- Shelf for five ink tanks on a carriage that runs up and down a mast.
- Datum: the carriage plate's front face, the middle tank's centre line, and the tanks' undersides.
- Tanks: 42 wide, 50 deep, 76 high, their upright edges rounded to 5 mm, at 46 mm pitch, centred 58 mm in front of the plate. Each has an M8 spigot, 8 mm long, under its middle.
- Plate: M4 threads 20 mm up, at -103, 0 and +103.
- Below the shelf, a cable clamp hangs at -113, with M3 threads 6.5 and 31.5 mm from the plate.
- A cover's inner faces are 90 mm in front of the plate and 119 mm to the right.
- Full tanks weigh 0.92 kg together, accelerated at 5 m/s².
- Ink may drip. 200 needed a year.

The tanks weigh on the shelf with 0.92 x 14.8 = 13.6 N, 58 mm out from the plate. Along a 233 mm bend in 1.5 mm aluminium that makes about 9 MPa, so a plain folded sheet does it without end gussets.

The back rises 28 mm and takes three screws at 20 mm. The floor is 87 mm deep, 3 mm short of the cover. Its front lip stands 12 mm high, which stiffens the edge and keeps the tanks from being knocked forward.

Five 9 mm holes let the spigots through, and thin nuts hold the tanks from below. The two clamp holes are drilled after bending, because one lies 6.5 mm from the plate and would be drawn out of round by the bend. The other's screw has a 5.7 mm button head beside the left tank's rounded edge, with √(5² + 6.5²) - 5 - 2.85 = 0.35 mm between them. The spigot can shift 0.5 mm in its hole, so this tank is pushed toward the lip while its nut is tightened. The rack is anodised, so ink wipes off.

CAD program (build123d, mm):

```python
"""Tank rack. x = 0 is the carriage plate's middle, 13 mm left of the middle tank's centre line; y = 0 is the plate's front, z = 0 the tanks' undersides."""

from build123d import *

X, Y, Z = Vector(1, 0, 0), Vector(0, 1, 0), Vector(0, 0, 1)
CLEAR = {3: 3.4, 4: 4.5, 5: 5.5, 6: 6.6, 8: 9}  # ISO 273, medium
LIGHT_SHEET = 1.5
TANKS = [-79 + 46 * k for k in range(5)]
TANK = (42, 50, 76)
TANK_Y = -58
TANK_V = 192
RACK_U, RACK_SCREWS, RACK_SCREW_V = (-105, 128), (-90, 13, 116), 212
SLIDE_H = 13
ARM_T = 12
SADDLE_SCREWS = (-12.5, 12.5)
LOOP_Y = -SLIDE_H - ARM_T / 2
LOOP_FIXED_U = -100


def on(point, way, across=None):
    """A place at point whose z axis is way."""
    way = Vector(way)
    return Location(Plane(Vector(point), x_dir=across or (Y if abs(way.X) > 0.9 else X), z_dir=way))


def holes(points, way, d, depth):
    """Holes into a face that looks along way."""
    with Locations(*[on(p, way) for p in points]):
        Cylinder(d / 2, depth, align=(Align.CENTER, Align.CENTER, Align.MAX), mode=Mode.SUBTRACT)


def fold(along, points, t, span):
    """Sheet bent at right angles: one face follows points (on the other two axes), the metal lies to their left."""
    plane = Plane.YZ if along is X else Plane.XZ if along is Y else Plane.XY
    line = [Vector(*p) for p in points]
    left = [Z.cross(b - a).normalized() * t for a, b in zip(line, line[1:])]
    other = [line[0] + left[0], *(p + m + n for p, m, n in zip(line[1:], left, left[1:])), line[-1] + left[-1]]
    with BuildSketch(plane.offset(span[0] * plane.z_dir.dot(along))) as section:
        Polygon(*[(p.X, p.Y) for p in line + other[::-1]], align=None)
        for p, q, m, n in zip(line[1:], other[1:], left, left[1:]):
            outer, inner = (p, q) if m.cross(n).Z > 0 else (q, p)
            fillet(section.vertices().sort_by_distance(outer)[0], 2 * t)
            fillet(section.vertices().sort_by_distance(inner)[0], t)
    extrude(section.sketch, amount=span[1] - span[0], dir=along)


t, lip = LIGHT_SHEET, TANK_Y - TANK[1] / 2 - 4
with BuildPart() as rack:
    fold(X, [(lip, 12), (lip, -t), (0, -t), (0, RACK_SCREW_V - TANK_V + 8)], t, RACK_U)
    holes([(u, TANK_Y, 0) for u in TANKS], Z, CLEAR[8], t)
    holes([(LOOP_FIXED_U, LOOP_Y + d, 0) for d in SADDLE_SCREWS], Z, CLEAR[3], t)
    holes([(u, 0, RACK_SCREW_V - TANK_V) for u in RACK_SCREWS], Y, CLEAR[4], t)

result = rack.part
```
